Needed: the small pulley of a 3:1 belt drive in a laboratory shaker, 3,000 a year.

- The driven pulleys have a datum diameter of 72 mm.
- The belt is a classical V-belt, section Y, 6 x 4 mm, tensioned to 15 N in each run. Its middle plane lies 16.5 mm above the motor's face.
- The motor's shaft is 5 mm across with a flat 0.5 mm deep, and ends 20.7 mm above the face.
- A mounting plate covers the motor's face to a height of 3 mm; the pulley must not rub on it.
- Torque is 0.05 N·m at up to 3,600 rpm.
- The fixing must be reached from the side with the belt in place.

One third of 72 mm gives a datum diameter of 24 mm. For a section Y pulley this small the groove angle is 32°, as the belt's sides bulge when it bends tightly. The rim is 27.2 mm across and 8.5 mm wide.

The fixing cannot go through the groove, so a 16 mm hub extends 7 mm toward the motor and takes an M3 set screw, which bears on the shaft's flat. The hub ends about 2 mm above the mounting plate, and the rim's outer face is level with the shaft's end.

The pulley is turned from free-cutting steel bar, which suits a small part with a deep groove and a tapped hole. Groove and 5.02 mm bore are cut in one chucking, so the groove runs true at 3,600 rpm. The screw's hole is then drilled and tapped in a jig.

The model, in CadQuery:

```python
"""Motor pulley, drawn upside down: z = 0 is the belt's middle plane, and +z points toward the motor."""

from math import radians, tan
import cadquery as cq

MOTOR_PULLEY_D = 24
DATUM_W = 5.3
V_RIM = 1.6
V_DEPTH = 4.7
MOTOR_V_ANGLE = 32
SHAFT_D = 5
FLANGE_T, HUB_D, HUB_L, MOTOR_PULLEY_BORE = 8.5, 16, 7, SHAFT_D + 0.02  # motor pulley
HUB_SCREW_Z = (FLANGE_T + HUB_L) / 2


def v_section(r, angle, out=V_RIM + 1, deep=V_DEPTH):
    """Corners (radius, height) of a V about the datum radius r."""
    k = tan(radians(angle / 2))
    return [(r + h, s * (DATUM_W / 2 + h * k)) for h, s in ((out, 1), (-deep, 1), (-deep, -1), (out, -1))]


groove = (
    cq.Workplane("XZ")
    .polyline(v_section(MOTOR_PULLEY_D / 2, MOTOR_V_ANGLE))
    .close()
    .revolve(360, (0, 0, 0), (0, 1, 0))
)
hub_screw = cq.Workplane("YZ").center(0, HUB_SCREW_Z).circle(1.5).extrude(-HUB_D)  # M3

pulley = (
    cq.Workplane("XY")
    .circle(MOTOR_PULLEY_D / 2 + V_RIM)
    .extrude(FLANGE_T / 2, both=True)
    .faces(">Z")
    .workplane()
    .circle(HUB_D / 2)
    .extrude(HUB_L)
    .cut(groove)
    .faces(">Z")
    .workplane()
    .hole(MOTOR_PULLEY_BORE)
    .cut(hub_screw)
)

result = pulley
```
